The control box of a welding positioner needs its front, which is also its only opening.

Take the box's lower rear edge as datum. The side walls stand 347 mm apart. Their front edges rise 160 mm from the rear to a height of 264, then slope back at 45° to 52 mm from the rear, at 372. Behind the front and the slope lie lips with M4 nuts, 15 mm above the lower edge, 13.5 mm down the slope from its upper edge, and 150 either side of the middle.

Along the middle of the slope, from the operator's end, sit the stop button (22.3 mm hole) at −125, a lamp (8.2) at −60, the speed knob (9.3) at 0, a toggle (12.2) at 65 and the mains switch (cut-out 23 × 46, long side up the slope) at 125. Mains leads reach these, so the front needs its own earth point. Gloved hands, spatter; 100 a year.

One sheet covers both front and slope, with a single 45° bend at the knee. With all controls on it, it comes off as a unit and leaves the box wide open.

It is 346 mm wide, which gives 0.5 a side between the walls, and its outer face is flush with their edges. The same 0.5 is left at the top. The four M4 screws get 5 mm holes, so that the errors of a folded sheet don't stop them.

The cut-outs follow the controls. The stop button is at the operator's end, away from the mains switch. A 4 mm hole on the front, at height 200, takes a pressed-in earth stud, since paint and loose screws are no safe earth for a part that carries mains switches.

DC01 sheet, 1.5 mm thick, folds cleanly to a 1.5 mm inner radius. Holes and outline are laser-cut flat, before bending. The outer edges are broken by 0.25 for the hands that lift it off.

The model, in build123d:

```python
"""Box panel. X runs forward from the box's rear, Y up from its base, and Z along its width from the middle, with the operator's end at minus."""

from math import sqrt
from build123d import *

SHEET_BREAK = 0.25
BOX_D = 160
BOX_H = 372
BOX_W = 350
BOX_TOP = 52
SHEET_T = 1.5
SHEET_R = 1.5
LIP_HOLE = 15
LIP_SCREW_Z = 150
PANEL_GAP = 0.5
PANEL_STOP, PANEL_LAMP, PANEL_SPEED, PANEL_WAY, PANEL_MAINS = -125, -60, 0, 65, 125
PANEL_HOLES = {PANEL_STOP: 22.3, PANEL_LAMP: 8.2, PANEL_SPEED: 9.3, PANEL_WAY: 12.2}
SWITCH_CUT, PANEL_SCREW_HOLE = (23, 46), 5  # for a KJD17 switch
STUD_D = 4
PANEL_EARTH_AT = (200, 140)
BOX_KNEE, TRAY_W = BOX_H - BOX_D + BOX_TOP, BOX_W - 2 * SHEET_T
TRAY_TOP = BOX_TOP - SHEET_T * sqrt(2)


def folded(path, t, r):
    """Edge view of a bent strip: the path is its outer face, and it turns left at each bend."""
    path = [Vector(p) for p in path]
    inward = [(b - a).normalized().rotate(Axis.Z, 90) for a, b in zip(path, path[1:])]
    mitres = [inward[0], *((a + b) / (1 + a.dot(b)) for a, b in zip(inward, inward[1:])), inward[-1]]
    inner = [p + m * t for p, m in zip(path, mitres)]
    with BuildSketch() as strip:
        with BuildLine():
            FilletPolyline(*path, radius=r + t)
            FilletPolyline(*inner, radius=r)
            Line(path[0], inner[0])
            Line(path[-1], inner[-1])
        make_face()
    return strip.sketch


PANEL_PATH = [(BOX_D, SHEET_T), (BOX_D, BOX_KNEE), (BOX_TOP + PANEL_GAP, BOX_H - PANEL_GAP)]
SLOPE = Plane(((BOX_D + BOX_TOP) / 2, (BOX_KNEE + BOX_H) / 2, 0), x_dir=(0, 0, -1), z_dir=(1, 1, 0))
LIP_SPOTS = [Plane(at + (z,), x_dir=(0, 0, 1), z_dir=way).location for at, way in (
    ((BOX_D - SHEET_T, LIP_HOLE), (1, 0, 0)), ((TRAY_TOP + LIP_HOLE / sqrt(2), BOX_H - LIP_HOLE / sqrt(2)), (1, 1, 0))) for z in (-LIP_SCREW_Z, LIP_SCREW_Z)]
PANEL_EARTH = Plane((BOX_D - SHEET_T, *PANEL_EARTH_AT), x_dir=(0, 0, -1), z_dir=(-1, 0, 0)).location


def on_slope(z, out=0):
    return SLOPE.location * Pos(-z, 0, out)


LID_HOLES = [(LIP_SPOTS, PANEL_SCREW_HOLE), ([PANEL_EARTH], STUD_D), *(([on_slope(z)], d) for z, d in PANEL_HOLES.items())]

with BuildPart() as panel:
    extrude(folded(PANEL_PATH, SHEET_T, SHEET_R), TRAY_W / 2 - PANEL_GAP, both=True)
    ends = [face for face in panel.faces() if abs(face.area - SHEET_T * (TRAY_W - 2 * PANEL_GAP)) < 1]
    chamfer((panel.faces().filter_by(Plane.XY) + ends).edges(), SHEET_BREAK)
    for spots, d in LID_HOLES:
        with Locations(*spots):
            Hole(d / 2, 2 * SHEET_T)
    with Locations(on_slope(PANEL_MAINS)):
        Box(*SWITCH_CUT, 4 * SHEET_T, mode=Mode.SUBTRACT)

result = panel.part
```
